- Bonds a bath's removable metal head to the steel deck. Sponge gaskets lie between the two, and the screws that hold the head down are not to count as a bond. The head has its protective earth through its own mains cord; this bond is added to that earth and does not replace it.
- Datum: pump axis, top of the deck; x right, y rearward, z up, in mm.
- On the head: a wall at y = 74 with M4 screws at x = ±9, z = 22.5. They also clamp a bracket 36.5 wide and 18 high, centred on them.
- In the way: the head's base plate, top at z = 7.1, edge at y = 83.5; below it a loose frame on the deck, edge at y = 85.
- The deck is bare stainless and flat as far as y = 99.
- The contact must make itself as the head is lowered, through the last 1 mm in which the gasket is squeezed. It must also work with the head turned a quarter, where deck and edges are alike.
- Damp, warm air. Quantity: 2,000 a year.

Nobody should have to remember an earth wire after cleaning the bath, so the contact is a spring that travels with the head.

I cut it from 0.38 mm 301 spring strip, which stays elastic and does not rust, and form it in steps. The top is 36 mm wide and lies wholly under the bracket, so the two port screws clamp it and it needs no fastener of its own. From there it runs down the wall, back over the base plate, and down again at y = 85.3, just clear of the frame. It ends in a flange 2 mm above the deck.

Two slits free a tooth 3.2 mm wide in that flange. It slopes down at 25° and touches the deck at y = 95.8, still on the flat. Before fitting it is bent further than this, until its tip stands 1.5 mm lower, so it presses on the deck and follows the gasket's last millimetre. The steeper tooth touches about 1 mm nearer the frame. It is too short to give that much by itself: the whole strip below the bracket springs up with it, at roughly 4 N for each millimetre. That makes some 2 N when the gasket first touches and 6 N when it is squeezed, with under 450 MPa at the tooth's root, which spring-hard 301 bears. The flange reaches past the tooth on both sides and guards it when the head is set down.

The part in CadQuery (millimetres):

```python
"""Earthing strip. Bonds the head to the bath across both gaskets: it steps over the head's base plate (BRIDGE in the names), and its sprung tooth bears on the deck.
Heights are from the floor: the deck's top is z = 433. The tooth is drawn just touching it, without the extra bend that it gets before fitting."""

import math
import cadquery as cq

SIDES = (1, -1)
PLATE = 1.9
THICK = 2.66
CLEAR = {3: 3.4, 3.5: 3.8, 4: 4.5, 6: 6.6}
DECK_Z = 433
BRIDGE_FRAME_W = 170
BRIDGE_GAP = 2.5
BRIDGE_Z = DECK_Z + THICK + BRIDGE_GAP
BRIDGE_TOP = BRIDGE_Z + PLATE
RISER_REAR = 74
PORT_Z = 455.5
PORT_SCREW_X = 9
STRIP, STRIP_R, STRIP_W, STRIP_Z, STRIP_END, PORT_BRACKET_H = 0.38, 1.6, 36, 435, 97, 18
TOOTH_X, TOOTH_W, TOOTH_Y, TOOTH_SLIT, TOOTH_ANGLE = -11, 3.2, 91.5, 0.5, 25

step, slope = BRIDGE_FRAME_W / 2 + 0.3, math.tan(math.radians(TOOTH_ANGLE))
top = PORT_Z + PORT_BRACKET_H / 2
outer = STRIP_R + STRIP  # outside radius of the bends

# The bent strip, drawn from the side
strip = (
    cq.Workplane("YZ")
    .moveTo(RISER_REAR, top)
    .vLineTo(BRIDGE_TOP + outer)
    .tangentArcPoint((outer, -outer))
    .hLineTo(step - STRIP_R)
    .tangentArcPoint((STRIP_R, -STRIP_R))
    .vLineTo(STRIP_Z + outer)
    .tangentArcPoint((outer, -outer))
    .hLineTo(STRIP_END)
    .vLine(STRIP)
    .hLineTo(step + outer)
    .tangentArcPoint((-STRIP_R, STRIP_R))
    .vLineTo(BRIDGE_TOP - STRIP_R)
    .tangentArcPoint((-outer, outer))
    .hLineTo(RISER_REAR + outer)
    .tangentArcPoint((-STRIP_R, STRIP_R))
    .vLineTo(top)
    .close()
    .extrude(STRIP_W / 2, both=True)
    .edges("|Z and >Y")
    .fillet(2)
)

# The opening for the tooth, with a slit on each side of it
tooth_root = TOOTH_Y - 1
opening = cq.Workplane("XY", origin=(TOOTH_X, tooth_root, STRIP_Z)).box(
    TOOTH_W + 2 * TOOTH_SLIT, STRIP_END - tooth_root, STRIP, centered=(True, False, False)
)

# The tooth, bent down to the deck
sin, cos = math.sin(math.radians(TOOTH_ANGLE)), math.cos(math.radians(TOOTH_ANGLE))
bend = TOOTH_Y - STRIP_R * math.tan(math.radians(TOOTH_ANGLE / 2))
tooth = (
    cq.Workplane("YZ", origin=(TOOTH_X, 0, 0))
    .moveTo(tooth_root, STRIP_Z)
    .hLineTo(bend)
    .tangentArcPoint((STRIP_R * sin, STRIP_R * (cos - 1)))
    .lineTo(TOOTH_Y + (STRIP_Z - DECK_Z) / slope, DECK_Z)
    .line(STRIP * sin, STRIP * cos)
    .lineTo(bend + outer * sin, STRIP_Z - STRIP_R + outer * cos)
    .tangentArcPoint((-outer * sin, outer * (1 - cos)))
    .hLineTo(tooth_root)
    .close()
    .extrude(TOOTH_W / 2, both=True)
)

screw_holes = (
    cq.Workplane("XZ", origin=(0, RISER_REAR, 0))
    .pushPoints([(s * PORT_SCREW_X, PORT_Z) for s in SIDES])
    .circle(CLEAR[4] / 2)
    .extrude(-STRIP)
)

result = strip.cut(opening).union(tooth).cut(screw_holes)
```
